- Job: the turning half of the joint under a prosthetic socket. The fitter turns it to set the toe-out, then it must hold.
- Datum: the flat face of the dome that it sits in; up is toward the socket.
- Below: a pylon grips a four-sided pyramid, 11 mm high and 16.4 mm across its top, with faces at 15 degrees that narrow toward the dome. It pulls down with about 6 kN.
- Around: the dome's bore is 20.1 mm, then opens from 1.2 mm up at 15 degrees a side to 24.1 mm, which continues upward. An M5 set screw through the dome's side presses on the barrel at 13.3 mm, to lock the twist.
- Above: the socket's spigot comes down to 17.1 mm.
- The wearer's lock pin, 7 mm across, may come down on the axis to 10.3 mm.
- Load: 125 N m of bending at toe-off, 50 N m of twist.
- 200 a year, in sweat and water.

The pull that locks the pylon can also lock the twist. I give the barrel a 15 degree taper from 20 to 24 mm that the 6 kN draws into the dome. At a friction of 0.15 it holds 6 kN x 0.15 x 11 mm / sin 15° = 38 N m. The pylon's rim on the dome must supply the rest, so the 50 N m needs a test.

The barrel ends at 16.7 mm, 0.4 mm under the spigot, so it can lift and turn when loose. A hollow, 14 mm across, goes down to 7.7 mm, its drill point to 3.5 mm, and clears the pin.

The neck is 12.9 mm across with a 4 mm root radius. Taking all the bending it would see about 390 MPa, and the 6 kN adds 37, so it is 7075, which yields at 500. That covers one step, not millions: the bending would swing the stress by 195 MPa each way about a mean of 232. 7075 endures about 160 about zero, but with that mean and a breaking strength of 570 only 160 x (1 - 232 / 570) = 95. The pylon's rim on the dome takes a share, but I haven't worked out how much, so the neck needs a fatigue test before anyone walks on it. The piece is turned and its four faces milled. Barrel, seat and hollow are hard anodised against galling. The neck is masked, since a hard film lowers fatigue strength. Bare 7075 pits in sweat, so the neck and the four faces get a thin chromate conversion coat instead.

The part in build123d (millimetres):

```python
"""Socket pyramid. Turns in the dome for toe-out. The set screws pull it into its taper with 6 kN; taper and dome must then hold 50 N m, which a test has to show.

The origin is the centre of the dome's sphere, 22 mm above the dome's flat face; z points up, toward the socket."""

import math
from build123d import *

DOME_R, DOME_FLAT = 25, 22  # radius; height of its flat top over the centre
PYRAMID_H, PYRAMID_W, PYRAMID_D = 11, 16.4, 20  # height, across flats at the top, across corners
PYRAMID_ANGLE, PYRAMID_ROOT = 15, 4  # of its faces; the radius at their foot, which leaves a neck of 12.9
EDGE = 0.5
DOME_H = 3.7
STUD_D, STUD_BORE, STUD_DEPTH = 24, 14, 9  # the socket pyramid's barrel, and its hollow, which the liner's pin may enter
STUD_TAPER, STUD_LAND, STUD_FLOAT = 15, 1, 0.4  # degrees a side of its seat, which the set screws draw tight; the land below the seat; its lift when loose
PILOT_H = 1.2
PYRAMID_FOOT = PYRAMID_W / 2 - (PYRAMID_H - PYRAMID_ROOT) * math.tan(math.radians(PYRAMID_ANGLE)) + PYRAMID_ROOT / math.cos(math.radians(PYRAMID_ANGLE))


def sin(degrees):
    return math.sin(math.radians(degrees))


def cos(degrees):
    return math.cos(math.radians(degrees))


def tan(degrees):
    return math.tan(math.radians(degrees))


def half_section(points):
    """A turned piece's half section, from (radius, z) corners."""
    with BuildSketch(Plane.XZ) as section:
        with BuildLine():
            Polyline(*points, close=True)
        make_face()
    return section.sketch


def on_dome(radius):
    """Height of the dome over its centre."""
    return math.sqrt(DOME_R ** 2 - radius ** 2)


DOME_FLAT_R = on_dome(DOME_FLAT)


def on_neck(radius, side):
    """Height over the pyramid's base of the turned cove that rounds its neck's corners: below (-1) or above (1) the narrowest place."""
    return PYRAMID_ROOT + side * math.sqrt(PYRAMID_ROOT ** 2 - (DOME_FLAT_R - radius) ** 2)


def pyramid(base, sense, foot):
    """The modular pyramid, standing on the level base, where its radius is foot, and pointing up (1) or down (-1)."""
    r, top = PYRAMID_D / 2, base + sense * PYRAMID_H
    cove = [(foot, base + sense * on_neck(foot, -1)), (DOME_FLAT_R - PYRAMID_ROOT, base + sense * PYRAMID_ROOT), (r, base + sense * on_neck(r, 1))]
    tangent = (PYRAMID_FOOT - PYRAMID_ROOT * cos(PYRAMID_ANGLE), base + sense * PYRAMID_ROOT * (1 + sin(PYRAMID_ANGLE)))
    with BuildPart() as head:
        with BuildSketch(Plane.XZ):
            with BuildLine():
                ThreePointArc(*cove)
                Polyline(cove[-1], (r, top - sense * EDGE), (r - EDGE, top), (0, top), (0, base - sense * EDGE), (foot, base - sense * EDGE), cove[0])
            make_face()
        revolve(axis=Axis.Z)
        for angle in (0, 90, 180, 270):
            with BuildSketch(Plane.XZ.rotated((0, 0, angle))):
                with BuildLine():
                    Polyline((PYRAMID_FOOT, base), (PYRAMID_D, base), (PYRAMID_D, top), (PYRAMID_W / 2, top), tangent)
                    RadiusArc(tangent, (PYRAMID_FOOT, base), -sense * PYRAMID_ROOT)
                make_face()
            extrude(amount=PYRAMID_D, both=True, mode=Mode.SUBTRACT)
    return head.part


STUD_BACK = -DOME_H - PILOT_H - STUD_FLOAT


def on_taper(diameter):
    """(radius, z) on the seat between the socket's pyramid and its dome."""
    return diameter / 2, STUD_LAND - DOME_FLAT + (diameter - PYRAMID_D) / 2 / tan(STUD_TAPER)


r, hollow, floor = STUD_D / 2, STUD_BORE / 2, STUD_BACK - STUD_DEPTH
with BuildPart() as stud:
    revolve(half_section([(0, -DOME_FLAT), (PYRAMID_D / 2, -DOME_FLAT), on_taper(PYRAMID_D), on_taper(STUD_D), (r, STUD_BACK - EDGE), (r - EDGE, STUD_BACK),
                          (hollow, STUD_BACK), (hollow, floor), (0, floor - hollow / tan(59))]), Axis.Z)
    add(pyramid(-DOME_FLAT, -1, PYRAMID_D / 2))

result = stud.part
```
